Students read a touch display on the sloped nose of an indoor robot, and this panel covers the nose, frames the display and lets in cooling air; 100 a year. With the origin at the middle of the slope's top edge, y rearwards and z up, the 160 mm wide body has edges that fall forward at 45°, 5.25 mm beneath the outer face, to its front end at y −58.25, whose underside is at z −78, and it has M3 nuts under upright seats at (±70, −9.5, −25) and (±70, −49.7, −65). Behind the slope's top edge, the lid's upright front edge stands at y 1.05, from z 0 down to −6. Down the slope, the 105.5 × 67.2 mm glass is centred at 38.6 and its lit 95 × 54 mm at 36.4; a frame behind the glass has M3 nuts at ±57.2 across, 8.2 and 70.4 down, and fingers press with 20 N.

The panel is a 5 mm PETG plate with a 3 mm upright lip at the nose, printed face down so that the visible side takes the bed's texture.

The window is 99.5 × 58.5 mm. It leaves about 2 mm round the lit area and still covers the edge of the glass on all sides. A 4.4 mm bevel opens it outward at 45°, which prints without support and lets a finger reach the corners.

The body's seats lie well below the slope and their screws stand upright. Four posts 10 mm across therefore run down to them, each with a 6.2 mm well for the driver and 3 mm of plastic under the screw head. The four display screws sink flush into the face.

Nineteen slanted vents, 3.2 mm wide at 6.7 mm pitch, run across the nose for air.

The part in CadQuery (millimetres):

```python
"""Front panel, built from the brief's origin but with Y up the slope and Z out of the face.

TOP, BELLY, VENT_Z and the seats' heights count from the floor, 92 mm below that origin.
"""

import math
import cadquery as cq

SIDES = (-1, 1)
BODY_W = 160
TOP = 92
BELLY = 14
HALF = BODY_W / 2
CLEAR, COUNTERBORE = {2.5: 2.9, 3: 3.4}, {2.5: 5.2, 3: 6.2}
BOSS_D = 10
GRIP = 3
COLUMN_X = 70
SLOPE, NOSE, PANEL_T, LIP_T, PANEL_CHAMFER = 45, 61.5, 5, 3, 1
CREST = 0.8  # a land in place of a knife edge
WINDOW, WINDOW_Y, BEVEL = (99.5, 58.5), -36.7, 4.4
SCREEN_SCREWS = [(x, y) for x in (-57.2, 57.2) for y in (-8.2, -70.4)]
PANEL_UPPER, PANEL_LOWER = (-9.5, 67), (-49.7, 27)  # y and height of the seats
VENTS, VENT_PITCH, VENT_W, VENT_H, VENT_LEAN, VENT_Z = 19, 6.7, 3.2, 8, 24, 25.6


def under_slope(depth, y):
    """The height at y of a plane that lies so deep under the front face."""
    return TOP + y * math.tan(math.radians(SLOPE)) - depth / math.cos(math.radians(SLOPE))


def is_outer(edge):
    """Whether an edge borders the front face or the nose at either end of the panel."""
    c = edge.Center()
    return abs(c.x) > HALF - 0.1 and (c.z > under_slope(0.1, c.y) or c.y < 0.1 - NOSE)


# The panel stands upright on the floor until its wells and vents are cut.
lip = -NOSE + LIP_T
panel = (
    cq.Workplane("YZ")
    .polyline([
        (-NOSE, BELLY),
        (lip, BELLY),
        (lip, under_slope(PANEL_T, lip)),
        (CREST, under_slope(PANEL_T, CREST)),
        (CREST, TOP),
        (0, TOP),
        (-NOSE, under_slope(0, -NOSE)),
    ])
    .close()
    .extrude(HALF, both=True)
    .edges()
    .filter(is_outer)
    .chamfer(PANEL_CHAMFER)
)

# The posts end 1 mm under the front face.
below_face = (
    cq.Workplane("YZ")
    .polyline([(-NOSE, BELLY), (0, BELLY), (0, under_slope(1, 0)), (-NOSE, under_slope(1, -NOSE))])
    .close()
    .extrude(HALF, both=True)
)
for y, seat in (PANEL_UPPER, PANEL_LOWER):  # upright wells down to the base's seats
    wells = [(s * COLUMN_X, y) for s in SIDES]
    posts = (
        cq.Workplane(origin=(0, 0, seat))
        .pushPoints(wells)
        .circle(BOSS_D / 2)
        .extrude(TOP - seat)
        .intersect(below_face)
    )
    panel = panel.union(posts)
    for d, z in ((CLEAR[3], seat), (COUNTERBORE[3], seat + GRIP)):
        panel = panel.cut(
            cq.Workplane(origin=(0, 0, z)).pushPoints(wells).circle(d / 2).extrude(TOP - z)
        )

lean = VENT_H / 2 * math.tan(math.radians(VENT_LEAN))
vent = cq.Wire.makePolygon(
    [
        cq.Vector(lean - VENT_W / 2, -VENT_H / 2, 0),
        cq.Vector(lean + VENT_W / 2, -VENT_H / 2, 0),
        cq.Vector(VENT_W / 2 - lean, VENT_H / 2, 0),
        cq.Vector(-VENT_W / 2 - lean, VENT_H / 2, 0),
    ],
    close=True,
)
vents = (
    cq.Workplane("XZ", origin=(0, -NOSE, VENT_Z))
    .rarray(VENT_PITCH, 1, VENTS, 1)
    .eachpoint(lambda loc: vent.moved(loc), True)
    .extrude(-(LIP_T + PANEL_T))
    .edges("|Y")
    .fillet(0.8)
)
panel = panel.cut(vents)

# Lay the front face into the XY plane.
panel = panel.translate((0, 0, -TOP)).rotate((0, 0, 0), (1, 0, 0), -SLOPE)

bevel = (
    cq.Workplane(origin=(0, WINDOW_Y, -BEVEL))
    .rect(*WINDOW)
    .workplane(offset=BEVEL)
    .rect(WINDOW[0] + 2 * BEVEL, WINDOW[1] + 2 * BEVEL)
    .loft(ruled=True)
)
window = cq.Workplane(origin=(0, WINDOW_Y, -PANEL_T)).rect(*WINDOW).extrude(PANEL_T)
screws = cq.Workplane(origin=(0, 0, -PANEL_T)).pushPoints(SCREEN_SCREWS).circle(CLEAR[3] / 2).extrude(PANEL_T)
heads = (
    cq.Workplane(origin=(0, 0, -GRIP))
    .pushPoints(SCREEN_SCREWS)
    .circle((COUNTERBORE[3] - 0.2) / 2)
    .extrude(GRIP)
)

result = panel.cut(bevel).cut(window).cut(screws).cut(heads)
```
